- Rear half of the clamp at the lower end of a pair of soft silicone muscles; the load hangs from its ends.
- Datum: the middle of the screw row, x along it, z up.
- Ten M4 screws at 15 mm pitch go through a clamp strip, 177 × 14 × 3 mm, the silicone and this bar. The silicone is to be spread to x = ±74 and its oil pockets to x = ±44; it hangs to z = −13.5.
- An upright link plate, 5 mm thick, sits at each end, inner faces 151 mm apart. Its slot, 15 mm tall and 11 mm wide, takes the whole clamp.
- The links join three such clamps, 28 mm apart from front to rear, the rear one 29 mm lower. A 2.5 mm cable tie outside each link, at x = ±82.5 on the front and middle clamps, holds it on.
- Load: 20 N upward from the silicone, shared by the links. Under the middle bar, a cord also pulls each link inward with up to 50 N at z = −33; its ring reaches up to z = −28.
- Close to 14.5 kV. Fifteen a year.

Metal has no place this close to the electrodes, so the bar is 5 mm cast acrylic, laser-cut. Cast sheet strays by up to 1 mm, and round the strip, 1.8 mm of silicone and this bar the links' slots leave only 1.2 mm. So the sheet is gauged first, and taken only from 4.7 to 5.3 mm.

Its ends are tenons 14 mm tall that run to x = ±88.5, through the links. The body between them is 151 mm long, and its shoulders set the links' spacing. I make the body 30 mm tall, down to z = −23. The shoulders then back each link to within 11 mm of the cord's pull, which keeps its bending low. A body no taller than the tenon would have no shoulders, and the links would slide inward.

The upward pull bends the bar very little: about 400 N·mm on a 5 × 30 mm section is 0.5 MPa. The cord can bend it more, and the same way: its pull runs 25 mm below the middle of the section, so if one bar took all 50 N, that would add 1250 N·mm. The sum, 1650 N·mm, is 2.2 MPa, and the thrust itself adds 0.3 MPa. Cast acrylic bears such a 2.5 MPa for years.

The 4.5 mm end holes at x = ±82.5 take the ties; on the rear bar they stay empty. Marks 0.3 mm deep at x = 0 and ±46 are engraved below the silicone's edge, where they can be read while it is being spread. The outer two stand 2 mm outside the places of the pockets' edges.

The part in FreeCAD (millimetres):

```python
"""Lower bar, drawn flat: y here is the brief's z, and the engraved face, at z = 2.5, goes against the silicone."""

import FreeCAD as App
import Part
from FreeCAD import Vector

BAR_T = 5
CORNER_R = 1
LOW_MARGIN = 12
LOW_HORN = (57, 1.5)
ROW = (15, 10)
SCREW_HOLE = 4.5
STRIP_L = 177
STRIP_H = 14
END_HOLE_X = 82.5
BAR_H = 30
TICK = (0.75, 0.3)  # width and depth of the engraved marks that the sideways stretch is set by
TICK_X = (46, 75)  # 2 mm outside the pockets' edge, and 1 mm outside the silicone's; this bar has only the first
LINK_X = 75.5  # to the lower bars' shoulders


def row_x(row, more=0):
    pitch, count = row
    return [pitch * (k - (count + more - 1) / 2) for k in range(count + more)]


LOWER_BAR_TICKS = [(x, STRIP_H / 2 - BAR_H, -LOW_MARGIN - LOW_HORN[1]) for x in (-TICK_X[0], 0, TICK_X[0])]


def upright_edges(shape):
    return [e for e in shape.Edges if e.BoundBox.ZLength > BAR_T / 2]


bar = Part.makeBox(2 * LINK_X, BAR_H, BAR_T, Vector(-LINK_X, STRIP_H / 2 - BAR_H, -BAR_T / 2))
bar = bar.makeFillet(CORNER_R, [e for e in upright_edges(bar) if e.CenterOfMass.y < 0])

strip = Part.makeBox(STRIP_L, STRIP_H, BAR_T, Vector(-STRIP_L / 2, -STRIP_H / 2, -BAR_T / 2))
strip = strip.makeFillet(CORNER_R, upright_edges(strip))

part = bar.fuse(strip).removeSplitter()

holes = [
    Part.makeCylinder(SCREW_HOLE / 2, BAR_T + 2, Vector(x, 0, -BAR_T / 2 - 1))
    for x in (*row_x(ROW), -END_HOLE_X, END_HOLE_X)
]
ticks = [
    Part.makeBox(TICK[0], high - low, TICK[1], Vector(x - TICK[0] / 2, low, BAR_T / 2 - TICK[1]))
    for x, low, high in LOWER_BAR_TICKS
]
part = part.cut(holes + ticks)

result = part
Part.show(result)
```
